- One of two pivots of a tilting camera head; the imager's cable leaves through it.
- Datum: middle of the head, with x outward along the tilt axis.
- Head: plastic, 8.3 mm bore, outer side at x = 18. An M2 set screw presses on the pin at x = 15.5.
- The imager and its lead's groove fill the space up to x = 13.2.
- Bearing: 8 x 16 x 5 mm, from x = 20 to 25, in the fixed cheek. Only its inner ring, about 10.6 mm outside, may be touched.
- The pin goes in from outside, after the head is in place.
- The cable's plug needs a 6 mm way.
- Carries about 1 N at 3 g; turns 90°.
- Sealed space; 100 a year.

A 6 mm cable way inside an 8 mm bearing leaves a 1 mm wall, and a set screw must bear on it. So I turn the pin from 6061, with the seat and the bore in one chucking.

It starts at x = 13.2, just outside the lead's groove, and so sits 4.8 mm deep in the head, where the set screw holds it. The screw bears on the thin wall and needs only a light turn, as the load is about 1 N.

At the outer end a 9.8 mm collar, 1 mm thick, stops against the bearing's inner ring and stays clear of the outer one. It sets the depth when the pin is pushed in from outside. A 0.3 mm chamfer leads it through the bearing.

The cable can rub on both ends of the bore as the head tilts, and a sharp aluminium corner there would wear its jacket. So both corners are broken by 0.3 mm; that still leaves 0.4 mm of flat face at the thin end.

The model, in CadQuery:

```python
"""Tilt pin. Hollow, and wide enough for the imager's plug; z runs outward from the middle of the head."""

import cadquery as cq

TILT_BEARING = (8, 16, 5)
CHEEK_X = (19, 23)
PIN_D = TILT_BEARING[0]
PIN_BORE = 6
IMAGER = 22
LEAD_GROOVE = 2.2


seat, start, end = PIN_D / 2, IMAGER / 2 + LEAD_GROOVE, CHEEK_X[0] + 1 + TILT_BEARING[2]

# both ends of the bore are chamfered, for the cable
pin = (
    cq.Workplane("XZ")
    .polyline([
        (PIN_BORE / 2, start + 0.3),
        (PIN_BORE / 2 + 0.3, start),
        (seat - 0.3, start),
        (seat, start + 0.3),
        (seat, end),
        (seat + 0.9, end),
        (seat + 0.9, end + 1),
        (PIN_BORE / 2 + 0.3, end + 1),
        (PIN_BORE / 2, end + 0.7),
    ])
    .close()
    .revolve(360, (0, 0, 0), (0, 1, 0))
)

result = pin
```
